- Side plate of a patient table's lift carriage. It carries the hinge on which the table tilts ±17°.
- Datum: hinge axis; x towards the foot end, z up.
- Front plate, 31.75 mm thick, welded to the inside: x 97 to 129, z -447 to -180.
- Cross plate with the lift's nut, also inside: x 129 to 413, z -362 to -343.
- A deck is welded to the outside. It slopes 13.5° down towards the foot and passes x 258, z -160.
- Hinge: a 20 mm pin in a bush of 23 mm outside and 12 mm long. Welded forks straddle the cheek with a gap of 16.7 mm.
- The tilting plate's underside is 85 mm above the hinge when level.
- A cylinder's pin, with a 30 mm head, goes in from outside at x 368, z -298.
- Load: 15 kN down on the hinge.
- 300 a year.

The hinge stands 97 mm in front of the front plate, so the cheek is a bracket in its own plane. At the front plate's face it is about 180 mm deep; 15 kN × 97 mm on 12.7 mm of plate gives 21 MPa. Thickness follows from the bush and the fork instead: 12.7 mm holds the 12 mm bush and leaves 2 mm on each side for what welding scatters.

Laser-cut S355 plate gives the whole outline without a tool, and it welds well. The neck narrows to a rounded eye with about 14 mm of metal round the bush's seat. That seat is reamed to 23 mm, and the bush is pressed in.

The upper edge falls towards the foot end. Left level, it would meet the tilting plate at 17°. A 36 mm hole lets the cylinder's pin and its tool through. The plate is coated after welding.

The model, in CadQuery:

```python
"""Lift cheek, flat on XY: x towards the foot end, y up (the brief's z), thickness along z. The hinge axis, the brief's datum, lies at x -258, y 700."""

import cadquery as cq

T127 = 12.7
T190 = 19.05
T254 = 25.4
T318 = 31.75
SEAT_CUT = 1.5
SKIN = 3
BUFFERS = {"Large buffer": (30, 30, 8, 12), "Small buffer": (20, 15, 6, 10), "Swivel buffer": (40, 40, 8, 12), "Friction pad": (30, 58.5, 8, 12)}  # across, high, stud, its length
COLUMN_GUIDE_HEIGHT = 42  # roller guide size 30, C0 82 kN
BIG_RING_WIDTH = 35
TABLE_LIFT = (-155, 125)
BASE_Z = T190 + BIG_RING_WIDTH - 2 * SEAT_CUT
BASE_TOP = BASE_Z + T318
COLUMN_X = (-325, -225)
COLUMN_SEAT = COLUMN_X[1] + T254 - SEAT_CUT
FRONT_X = COLUMN_SEAT + COLUMN_GUIDE_HEIGHT - SEAT_CUT
NUT_PLATE_Z = 338
FRONT_Z = (BASE_TOP + BUFFERS["Small buffer"][1] - TABLE_LIFT[0], 520)
TILT_AXIS = (-258, 700)
ROD_END = (-10, 740)
CYLINDER_X = 110
PIN_WAY_D = 36
TILT_BUSH_D = 23  # seat of a wrapped bush to ISO 3547
TILT_TOP = 807
TILT_PLATE_TOP = TILT_TOP - SKIN
TILT_PLATE_Z = TILT_PLATE_TOP - T190

LUG_H = TILT_PLATE_Z - ROD_END[1]
CYLINDER_AT = (CYLINDER_X, NUT_PLATE_Z + T190 + LUG_H)

(x, z), back, low = TILT_AXIS, CYLINDER_X + 45, NUT_PLATE_Z - 12
# corners: x, y, radius
rim = [
    (FRONT_X - 8, FRONT_Z[0] + 10, 0),
    (-110, FRONT_Z[0] + 10, 20),
    (-60, low, 30),
    (back, low, 10),
    (back, 560, 20),
    (x + 40, z + 26, 40),
    (x - 26, z + 26, 25),
    (x - 26, z - 45, 25),
    (FRONT_X - 8, FRONT_Z[1], 60),
]

p = cq.Workplane("XY").polyline([(u, v) for u, v, r in rim]).close().extrude(T127)
for u, v, r in rim:
    if r:
        p = p.edges(cq.selectors.NearestToPointSelector((u, v, T127 / 2))).fillet(r)

result = (
    p.faces(">Z").workplane(origin=(0, 0, T127))
    .pushPoints([CYLINDER_AT]).hole(PIN_WAY_D)  # way for the cylinder's pin and its tools
    .faces(">Z").workplane(origin=(0, 0, T127))
    .pushPoints([TILT_AXIS]).hole(TILT_BUSH_D)  # seat of the bush, pressed in
)
```
